A mower's drive wheel is held by a central screw, and this cap hides it and keeps grass out; it must go on by hand and stay on while the wheel turns at 35 rpm through wet turf. Counting from the centre of the wheel's outer face, the recess is 33 mm across and 8 mm deep, its floor is 3 mm thick with two opposite slots 5.6 mm wide from radius 12.6 to 15.3, the screw's head reaches to 3.1 mm below the face, and the face is free out to radius 19. With two wheels on each mower, 60,000 caps a year are needed.

The slots in the recess's floor invite a snap fit, which needs no tool and no further part. Polypropylene suits it, because the hooks must bend without cracking and the cap carries no load.

The disc is 37 mm across and stands 2.5 mm proud, so it covers the recess's edge. A short ring under it, 32.8 mm across, centres it in the 33 mm bore.

Two hooks, 5 mm wide, reach through the slots and catch under the floor, 11 mm below the face. Each barb stands out 0.7 mm and must bend in by 0.6 mm to pass. The hook is about 1.5 mm thick and free over 9.6 mm, so its strain is 1.5 × 1.5 × 0.6 / 9.6² = 1.5 percent, easy for this plastic. The hooks are out of reach behind the floor, so with square catch faces whoever has to undo the wheel's screw would have to break them. The catch faces therefore slope at 45 degrees. At a stiffness of 1300 MPa and a section of 1.4 mm⁴, bending one hook in takes 3 × 1300 × 1.4 × 0.6 / 9.6³ = 3.7 N. With a friction of 0.2 to 0.3 the slope asks 1.5 to 1.9 times that, so the two hooks let go at a straight pull of some 11 to 14 N, and still hold a cap of under 3 g.

The smooth rim would give no grip for that pull, so its underside has a notch, 6 mm wide, 1 mm high and 2 mm deep. It takes a screwdriver with a blade of 4 × 0.8 mm, and a twist of the blade lifts the rim. The notch lies over one hook, so that the hooks let go one after the other, and it ends just outside the ring, which still closes the bore to grass.

A slide in the mould forms each barb. The parting line runs round the rim, where it hardly shows.

The model, in CadQuery:

```python
"""Hub cap."""

import cadquery as cq

DRAFT = 1
RIB_DRAFT = 0.6
WHEEL_Y = 168  # the wheel's inner edge
WHEEL_W = 48
CAP_R = 18.5
HEX_Y = (193, 205)
HOOK_X, HOOK_W, HOOK_BARB = 15.2, 5, 0.7  # the hub cap's two snap hooks

well, catch = CAP_R - 2, HEX_Y[1] - WHEEL_Y - WHEEL_W - 0.05

hook = (
    cq.Workplane("XZ")
    .polyline([
        (HOOK_X - 1.6, 1),
        (HOOK_X - 1.3, catch - 3),
        (HOOK_X - 0.5, catch - 3),
        (HOOK_X + HOOK_BARB, catch - 0.6),
        (HOOK_X, catch - 0.6 + HOOK_BARB),
        (HOOK_X, 1),
    ])  # the catch face slopes at 45 degrees, so the cap can be pulled off
    .close()
    .extrude(HOOK_W, both=True)
)
hook = hook.intersect(
    cq.Workplane("XY", origin=(10, 0, 1))
    .rect(20, HOOK_W)
    .extrude(catch - 5, taper=RIB_DRAFT)
)

# a notch for a screwdriver, over one hook
notch = (
    cq.Workplane("XY", origin=((well + CAP_R + 1) / 2, 0, -1))
    .rect(CAP_R + 1 - well, 6)
    .extrude(2, taper=DRAFT)
)

result = (
    cq.Workplane("XZ")
    .polyline([
        (0, 2.5),
        (CAP_R - 0.3, 2.5),
        (CAP_R, 0),
        (well - 0.1, 0),
        (well - 0.15, -1.5),
        (well - 0.5, -2),
        (well - 1.7, -2),
        (well - 1.8, 0.3),
        (0, 0.3),
    ])
    .close()
    .revolve(360, (0, 0, 0), (0, 1, 0))
    .faces(">Z")
    .edges()
    .fillet(1.5)
    .union(hook)
    .union(hook.rotate((0, 0, 0), (0, 0, 1), 180))
    .cut(notch)
)
```
